A gimbal's roll drive must be held on a post made of two upright plates, 18 mm apart. Datum is the roll axis and the front face of the drive's flange. The flange is 42 mm across, with three M2.5 threads on a 32 mm circle, at 60°, 180° and 300° from straight up. A neck 25.96 mm in diameter runs forward from it. The post's plates have holes for M3 at 44 and 74 mm above the axis, 5 mm ahead of the flange.

In front of the drive turns a level bar, 26 mm high. The part must also carry a 5 mm steel pin with an 8 mm rubber pad that stops this bar at 33° of roll each way. The drive and camera pull forward and down with 3 N m; allow three times that for shocks. The yearly need is 200.

It is a flat piece: a 42 mm ring that matches the drive's flange, with a tail 18 mm wide that fits between the post's plates. That makes it easy to mill from 6061 plate.

The thickness is 10 mm, so the plates' holes meet its middle. Four M3 screws, two from each side, take the 9 N m: over 30 mm this is 300 N, or 150 N for each screw. The tail's 18 x 10 mm section sees 9,000 / 300 = 30 MPa. Radii of 8 mm lead it into the ring.

A 26 mm bore with a small chamfer centres the drive's neck, and three 2.9 mm holes pass its screws.

The stop pin is pressed in straight above the axis, where no drive screw lies. One pin serves both ways. The bar's edge and the pad's radius make 13 + 4 = 17 mm, and 17 / cos 33° puts the pin 20.3 mm from the axis.

The model, in CadQuery:

```python
"""Roll mount. The origin is on the roll axis, in the mount's front face; x points up and z backward, so the drive's flange lies at z = 10."""

from math import cos, radians
import cadquery as cq

CLEAR = {2: 2.4, 2.5: 2.9, 3: 3.4, 4: 4.5}
DRIVE_D = 42
NECK_D = 26
NECK_LEN = 10
CARRIER_PCD = 32
ROLL_RANGE = 30
OVERRUN = 3
POST_W = 18
ROLL_SCREWS = (44, 74)
BAR_H = 26
ROLL_PIN = (5, 40)
ROLL_PAD_D = 8
ROLL_PIN_R = (BAR_H + ROLL_PAD_D) / 2 / cos(radians(ROLL_RANGE + OVERRUN))

post = cq.Workplane("XY").box(
    ROLL_SCREWS[1] + 5, POST_W, NECK_LEN, centered=(False, True, False)
)
mount = (
    cq.Workplane("XY")
    .circle(DRIVE_D / 2)
    .extrude(NECK_LEN)
    .union(post)
    .edges("|Z")
    .edges("<X")
    .fillet(8)
)

# Drive seat
mount = (
    mount.pushPoints([(0, 0)])
    .circle(NECK_D / 2)
    .cutThruAll()
    .edges(cq.selectors.NearestToPointSelector((0, 0, NECK_LEN)))
    .chamfer(0.5)
    .polarArray(CARRIER_PCD / 2, 60, 360, 3)
    .circle(CLEAR[2.5] / 2)
    .cutThruAll()
)

# Roll pin and screws
mount = (
    mount.pushPoints([(ROLL_PIN_R, 0)])
    .circle((ROLL_PIN[0] - 0.02) / 2)
    .cutThruAll()
)
screws = (
    cq.Workplane("XZ")
    .pushPoints([(x, NECK_LEN / 2) for x in ROLL_SCREWS])
    .circle(3 / 2)
    .extrude(POST_W / 2, both=True)
)

result = mount.cut(screws)
```
